A gripper plate bolts under a robot's tool flange, and a rotary union bolts under the plate. All three should share one axis, and this little piece sees to that.

From the flange's face, down: the plate is 8 mm thick with a laser-cut Ø40 hole. The union has a Ø31.96 spigot that enters the hole from below by 5 mm, and a Ø24 nose that passes right through. Upward, the flange has a Ø63 H7 recess, 6 mm deep. The plate must bear flat on the flange. A separate dowel sets the angle, and the bolts carry the load. Cartons need only about 0.2 mm of accuracy, but the union's axis should be better. Indoors, 200 a year.

The union needs the closer fit, so one turned ring carries both the recess fit and the union's bore. It is C45 bar, blackened.

The upper step is Ø62.96 and sits in the flange's recess. It is 5.7 mm high, 0.3 mm short of the floor, so that the plate and not the ring bears on the flange. The lower step is Ø39.8 and reaches 7 mm into the plate. A laser-cut hole is no fit, and 0.2 mm of play is enough for the plate.

The Ø32 bore takes the union's spigot with 0.04 mm of play and lets the nose through. The ring ends 1 mm above the plate's underside, so the union's flange seats freely.

It needs no screws: the wide step can't pass the plate's hole, and the recess closes it from above.

CAD program (build123d, mm):

```python
"""Centring ring."""

from collections import namedtuple
from build123d import *

PLAY = 0.04
FLANGE_BORE = 40
FLANGE_RECESS = (63, 6)
GRIP_T = 8
Turned = namedtuple("Turned", "outside inside")


def stepped(z, steps, lead=0.5, way=1):
    """A profile from z through steps of (diameter, length), chamfered where a corner stands out, tapered into a fit. A bore has way -1."""
    points = []
    for k, (d, length) in enumerate(steps):
        r, proud = d / 2, [j not in range(len(steps)) or way * (d - steps[j][0]) > 2 * lead for j in (k - 1, k + 1)]
        taper = 1 if k + 1 < len(steps) and abs(d - steps[k + 1][0]) < 0.1 else 0
        points += [(r - way * lead, z), (r, z + lead)] if proud[0] else [(r, z)]
        z += length
        points += [(r, z - lead), (r - way * lead, z)] if proud[1] else [(r, z - taper)]
    return points


def bore(z, steps, lead=0.5):
    return stepped(z, steps, lead, -1)


CENTRING_RING = Turned(stepped(1 - GRIP_T, [(FLANGE_BORE - 0.2, GRIP_T - 1), (FLANGE_RECESS[0] - PLAY, FLANGE_RECESS[1] - 0.3)]), bore(1 - GRIP_T, [(FLANGE_BORE - 8, GRIP_T + FLANGE_RECESS[1] - 1.3)]))
piece = CENTRING_RING

core = piece.inside or [(0, piece.outside[0][1]), (0, piece.outside[-1][1])]
with BuildPart(mode=Mode.PRIVATE) as part:
    with BuildSketch(Plane.XZ):
        Polygon(*piece.outside, *core[::-1], align=None)
    revolve(axis=Axis.Z)

result = part.part
```
